- Job: turned by a handwheel, it moves the cross table of a tool grinder and holds it when released.
- Datum: z = 0 at the inner face of the handwheel's hub, positive toward the table.
- Handwheel: hub from −35 to 0, bore 14 mm, 5 x 5 x 20 key; an M12 nut, 10.8 mm high, bears on its outer face.
- Graduated dial: 0 to 15, bore 14 mm, turns with the screw.
- Two fixed bushes: bore 16.05 mm, at 15 to 31 and 87 to 103. Their 28 mm flanges face outward at both ends and take thrust.
- Table nut: Tr20x4, 60 mm long; its middle travels from 190 to 320. The screw itself must stop the nut's near face at 160.
- A fixed wall stands at 350.
- Thrust: 2 kN either way, at hand speed, in an oily, dusty shop.
- Quantity: 20 a year.

The screw needs two thrust faces, an end stop and a thread that cannot run back.

One 28 mm collar, from 103.05 to 160, does two of these jobs. Its front face runs on the bush flange with 0.05 mm of play, and its rear face stops the nut. The clamped dial takes thrust the other way.

I turn it from 30 mm C45 bar, working from both ends against a centre. The Tr20x4 thread runs from 168 to 348. The nut keeps at least 52 mm of thread at either end of travel, and the wall stays 2 mm clear. A groove beside the collar, 15 mm in diameter and 8 mm long, gives the threading tool its run-out.

The lead angle is atan(4 / (π x 18)) = 4°. At a friction of 0.1, about 5.7°, the table stays put.

When thrust pulls on the handwheel nut, the weakest section is the 9.2 mm relief of the M12 thread: 2,000 / 66 = 30 MPa, which is low for C45.

The part in FreeCAD (millimetres):

```python
"""Cross screw."""

import FreeCAD as App
import Part
from FreeCAD import Vector

PLAY = 0.05  # running fits
BUSH_BORE = 16
BUSH_FLANGE = (28, 3)
PITCH = {4: 0.7, 5: 0.8, 6: 1, 8: 1.25, 10: 1.5, 12: 1.75, 16: 2, 20: 2.5, 24: 3, 30: 3.5}  # ISO 261
KEYS = {14: (5, 5, 3), 19: (6, 6, 3.5), 22: (8, 7, 4), 25: (8, 7, 4), 30: (8, 7, 4), 60: (18, 11, 7), 63.5: (10, 8, 5)}  # DIN 6885: width, height, depth in the shaft
SWIVEL_LEFT = -580
CROSS_SCREW_D = 20
CROSS_LEAD = 4
CROSS_NUT_X = -450
CROSS_NUT_HALF = 30
CROSS_BRACKET_L = 100
HANDWHEEL_SEAT = (-35, 0)
CROSS_DIAL_T = 15
CROSS_RANGE = (-40, 90)


def both(half, middle=0):
    return middle - half, middle + half


def stepped(start, steps, lead):
    """A shaft from start through steps of (diameter, end); lead chamfers its ends."""
    profile, z = [(0, start)], start
    for d, end in steps:
        profile += [(d / 2, z), (d / 2, end)]
        z = end
    profile.append((0, z))
    first, last = steps[0][0] / 2, steps[-1][0] / 2
    profile[1:2] = [(first - lead, start), (first, start + lead)]
    profile[-2:-1] = [(last, z - lead), (last - lead, z)]
    points = [Vector(r, 0, h) for r, h in profile]
    section = Part.Face(Part.makePolygon(points + points[:1]))
    return section.revolve(Vector(0, 0, 0), Vector(0, 0, 1), 360)


def relief(d, pitch):
    """The diameter of a thread's relief groove, after DIN 76."""
    return round(d - 1.6 * pitch, 1)


def keyseat(d, middle, length):
    """The pocket of a DIN 6885 key in a shaft along z, on its +y side."""
    w, _, depth = KEYS[d]
    r, y = w / 2, d / 2 - depth
    low, high = both(length / 2 - r, middle)
    a, b = Vector(-r, y, low), Vector(r, y, low)
    c, e = Vector(r, y, high), Vector(-r, y, high)
    outline = Part.Wire([
        Part.Arc(a, Vector(0, y, low - r), b).toShape(),
        Part.LineSegment(b, c).toShape(),
        Part.Arc(c, Vector(0, y, high + r), e).toShape(),
        Part.LineSegment(e, a).toShape(),
    ])
    return Part.Face(outline).extrude(Vector(0, d - y, 0))


CROSS_STOPS = [CROSS_NUT_X + end + travel for end, travel in zip(both(CROSS_NUT_HALF), CROSS_RANGE)]
CROSS_COLLAR = (CROSS_BRACKET_L + BUSH_FLANGE[1] + PLAY, CROSS_BRACKET_L + CROSS_STOPS[0] - SWIVEL_LEFT)
CROSS_THREAD = (CROSS_COLLAR[1] + 2 * CROSS_LEAD, CROSS_BRACKET_L + CROSS_STOPS[1] - SWIVEL_LEFT - 2)
HANDWHEEL_THREAD = (HANDWHEEL_SEAT[0] - 14, HANDWHEEL_SEAT[0] - 1)

screw = stepped(HANDWHEEL_THREAD[0], [
    (12, HANDWHEEL_THREAD[1]),
    (relief(12, PITCH[12]), HANDWHEEL_THREAD[1] + 4),
    (14, CROSS_DIAL_T),
    (BUSH_BORE, CROSS_COLLAR[0]),
    (BUSH_FLANGE[0], CROSS_COLLAR[1]),
    (CROSS_SCREW_D - CROSS_LEAD - 1, CROSS_THREAD[0]),
    (CROSS_SCREW_D, CROSS_THREAD[1]),
], lead=1.5)
screw = screw.cut(keyseat(14, -17, 20))

result = screw
Part.show(result)
```
